This part insulates the rear of a small oven that runs at 60 °C in a 20 °C room, and it fills the 20 mm between the steel case's back and an aluminium heat plate. The plate warms the oven's air, so it runs hotter than 60 °C, and a thermal fuse on it opens at 105 °C. Dimensions are from the middle of the back, at the case's underside. The case is 282 mm wide inside; its floor's top is at 20 mm and its roof at 396. A cooling block, 96 × 70 mm, passes through at height 198, with wires round it that run up to a port at height 280, whose grommet is 24 mm across. On the steel stand four screw heads of 7.6 mm, at ±42 and heights 143 and 253, and four nuts 11.5 mm across, at ±110 and heights 50 and 350. Production is 300 ovens a year.

A light foam is enough here, since the metal on both sides carries all loads. It must bear 120 °C, because it touches the heat plate, which can reach 105 °C before the fuse opens; melamine foam does. It is cut from 20 mm sheet in one piece and glued to the steel.

The panel is 280.6 × 375.3 mm. That is 0.7 mm short at each side and at the top, so it slides in without buckling.

The cooling block gets an opening of 104 × 100 mm, wide enough for its wires. A channel 28 mm wide continues upward from it past the port, which clears the grommet by 2 mm a side. Holes of 12 mm clear the screw heads and holes of 16 mm the nuts, so the foam lies flat on the steel.

About 0.092 m² of foam remains. At 0.035 W/m K, and with the plate at 60 °C, it loses 0.092 × 0.035 / 0.02 × 40 = 6.4 W. Each degree more on the plate adds 0.16 W, which makes 13.7 W at 105 °C.

CAD program (OpenSCAD, mm):

```openscad
// Back insulation.

$fn = 96;

function grid(us, vs) = [for (u = us, v = vs) [u, v]];
function about(half, middle = 0) = [middle - half, middle + half];

T = 2;
OVEN_HALF = 143;
OVEN_H = 398;
FOAM_T = 20;
PELTIER_Z = 198;
OVEN_PORT = [0, 280];
OVEN_NUTS = grid(about(110), [50, 350]);
SINK_POINTS = grid(about(42), about(55, PELTIER_Z));

OVEN_IN = OVEN_HALF - T;

// A rectangle between two spans, with corner radius r.
module block(xs, zs, r = 0) {
    translate([xs[0] + r, zs[0] + r])
        offset(r = r)
            square([xs[1] - xs[0] - 2 * r, zs[1] - zs[0] - 2 * r]);
}

module rounds(d, points) {
    for (p = points)
        translate(p) circle(d = d);
}

translate([0, -T, 0])
    rotate([90, 0, 0])
        linear_extrude(height = FOAM_T)
            difference() {
                block(about(OVEN_IN - 0.7), [FOAM_T, OVEN_H - T - 0.7]);
                block(about(52), about(50, PELTIER_Z), r = 3);
                block(about(14), [PELTIER_Z, OVEN_PORT[1] + 14], r = 12);
                rounds(12, SINK_POINTS);
                rounds(16, OVEN_NUTS);
            }
```
